We need a foundation for the drive of a bench microplate shaker that also adds weight: the other parts come to 1.6 kg, and no foot, 71 mm from the centre, may lift under 0.67 N·m of rocking. Measured from the motor's axis, x to the right and y to the rear, it centres the motor (three M3 threads at 12.5 mm radius) and three bearing pillars (M4, 39 mm radius), both at 90°, 210° and 330°; M4 screws come from below for the feet at (±50, ±51) and from above for side weights at (±48, 4) and (±36, 28), and the motor lead is tied down 49 mm out at 230°. Case posts 11.5 mm thick pass at (±60, ±27) and a 39 × 2 mm fence at (0, −30), the room is 138 × 118 mm with 11 mm corners, 1.1 mm above the case floor, and damp may get in; 3,000 a year.

Weight decides the material. In S235 steel, 136 × 116 × 8 mm weighs about 0.9 kg and brings the unit to 2.5 kg. A foot then lifts at 2.5 × 9.81 / 4 × 0.143 m = 0.88 N·m, against 0.67. Aluminium of the same size would weigh 0.31 kg and leave no reserve.

The outline is laser-cut. Four notches, 14.5 mm wide, clear the posts by 1.5 mm. The fence's slot is 8 mm wide, as a laser-cut opening should be no narrower than the plate is thick. The screw holes are smaller than that, so they are drilled in a jig.

Motor and pillars are held from below by countersunk screws. Their cones centre both, so all crank centres come from this one piece, and the heads stay out of the 1.1 mm gap. The eight M4 holes for feet and side weights are tapped. Two 4.5 mm holes, 9 mm apart, take the cable tie. Zinc plating guards against damp.

CAD program (OpenSCAD, mm):

```openscad
// Ballast plate.

$fn = 96;
eps = 0.01;

CLEAR_3 = 3.4;
CLEAR_4 = 4.5;
SINK_3 = 6.7;  // ISO 10642 heads
SINK_4 = 9;
POSTS = [for (x = [-60, 60], y = [-27, 27]) [x, y]];
POST_D = 10.5;
FEET = [for (x = [-50, 50], y = [-51, 51]) [x, y]];
FENCE_W = 38;
FENCE_Y = -30;
BALLAST_L = 136;
BALLAST_W = 116;
BALLAST_T = 8;
LEAD = 230;  // the motor's lead leaves between the fence and a pillar
TIE_AT = 49;
MOTOR_SCREWS = [for (a = [90, 210, 330]) 12.5 * [cos(a), sin(a)]];
IDLERS = [for (a = [90, 210, 330]) 39 * [cos(a), sin(a)]];
SIDE_SCREWS = [[48, 4], [36, 28]];
BALLAST_SCREWS = [for (side = [1, -1], p = SIDE_SCREWS) [side * p[0], p[1]]];

module slot(separation, width) {
    hull()
        for (side = [-1, 1])
            translate([side * separation / 2, 0])
                circle(d = width);
}

module outline() {
    difference() {
        // round the mouths of the post slots
        offset(r = 3) offset(delta = -3)
            difference() {
                offset(r = 12)
                    square([BALLAST_L - 24, BALLAST_W - 24], center = true);
                for (p = POSTS)
                    translate([sign(p[0]) * BALLAST_L / 2, p[1]])
                        slot(BALLAST_L - 2 * abs(p[0]), POST_D + 4);
            }
        translate([0, FENCE_Y])
            slot(FENCE_W - 4, BALLAST_T);
    }
}

module hole(d) {
    translate([0, 0, -eps])
        cylinder(h = BALLAST_T + 2 * eps, d = d);
}

// 90 degree countersink, open at the underside
module countersunk_hole(d, sink) {
    hole(d);
    translate([0, 0, -eps])
        cylinder(h = sink / 2 + eps, r1 = sink / 2 + eps, r2 = 0);
}

difference() {
    linear_extrude(BALLAST_T)
        outline();

    for (p = concat(FEET, BALLAST_SCREWS))
        translate(p)
            hole(4);  // M4

    rotate(LEAD)
        for (side = [-4.5, 4.5])
            translate([TIE_AT, side])
                hole(CLEAR_4);

    // the cones centre motor and pillars
    for (p = MOTOR_SCREWS)
        translate(p)
            countersunk_hole(CLEAR_3, SINK_3);
    for (p = IDLERS)
        translate(p)
            countersunk_hole(CLEAR_4, SINK_4);
}
```
